Each side of a robot's elbow fork holds a taper roller bearing in a 68 mm bore, and this part closes the bore and presses on the bearing. The fork's outer face is 110 mm across. The bearing's outer ring ends 6 mm inside that face, with a 0.5 mm shim on it, picked to set the preload. A 40 mm pin turns inside and also ends 6 mm below the face. Thrust on the part reaches about 3 kN. It must keep grease in and grinding dust out, and let the grease be renewed from outside. Two per robot make 300 a year.

Pressing on the outer ring without touching the pin calls for a hollow spigot. It is 5.5 mm long, which with the shim makes up the 6 mm, and its ring is 4 mm wide. Inside it, the cap is hollowed to 3 mm above the fork's face, so the pin's end has 9 mm of air.

I turn it from 6061 bar: spigot first, then the outside. The flange is 106 mm across and 9 mm thick, a little smaller than the fork's face. Liquid gasket between the two keeps grease in and dust out. Three M5 screws on a 90 mm circle share the thrust at 1 kN each. Their heads stand on shallow spot faces, which keeps nearly the full flange thickness under them.

The middle rises to a dome 80 mm across and 18 mm high, with a rounded edge. Its thickness gives an M8 grease plug enough thread, which is also sealed with liquid gasket. The plug's 13 mm collar needs a full seat, and the flat top ends 30.9 mm from the axis. So the hole stands 24 mm from the axis, where the collar ends at 30.5 mm; at 27 mm the collar would reach out to 33.5 mm and overhang the rounded edge by 2.6 mm.

The part in CadQuery (millimetres):

```python
"""Elbow cap."""

import math
import cadquery as cq

LEAD = 0.5  # lead-in chamfer
SLIP = 0.04  # a made spigot is this much under its bore
M5_CLEAR, M5_SINK = 5.5, 9.5  # ISO 4762: clearance hole, counterbore
PLUG_D = 8
B32008 = (40, 68, 19)
bore, spigot, room, cap_d, dome_d = B32008[1], 5.5, 3, 106, 80
screw_r, plug_r, plug_angle = 45, 24, 55  # plug_r keeps the plug's 13 mm collar on the flat top
CAP_T, CAP_H, CAP_SINK = 9, 18, 0.5  # the screws' heads stand proud, on spot faces


def polar(r, angle):
    return r * math.cos(math.radians(angle)), r * math.sin(math.radians(angle))


r, dome = (bore - SLIP) / 2, dome_d / 2

# Half the section, (radius, z)
piece = (
    cq.Workplane("XZ")
    .moveTo(0, room)
    .lineTo(r - 4, room)
    .lineTo(r - 4, -spigot)
    .lineTo(r - LEAD, -spigot)
    .lineTo(r, -spigot + LEAD)
    .lineTo(r, 0)
    .lineTo(cap_d / 2 - LEAD, 0)
    .lineTo(cap_d / 2, LEAD)
    .lineTo(cap_d / 2, CAP_T - 2)
    .tangentArcPoint((cap_d / 2 - 2, CAP_T), relative=False)
    .lineTo(dome, CAP_T)
    .lineTo(dome - 5, CAP_H)
    .lineTo(0, CAP_H)
    .close()
    .revolve(360, (0, 0, 0), (0, 1, 0))
    .faces(">Z")
    .edges()
    .fillet(7)
)

# screws
piece = (
    piece.copyWorkplane(cq.Workplane("XY", origin=(0, 0, CAP_T)))
    .polarArray(screw_r, 0, 360, 3)
    .cboreHole(M5_CLEAR, M5_SINK, CAP_SINK)
)

# grease plug
piece = (
    piece.copyWorkplane(cq.Workplane("XY", origin=(0, 0, CAP_H)))
    .pushPoints([polar(plug_r, plug_angle)])
    .hole(PLUG_D)
)

result = piece
```
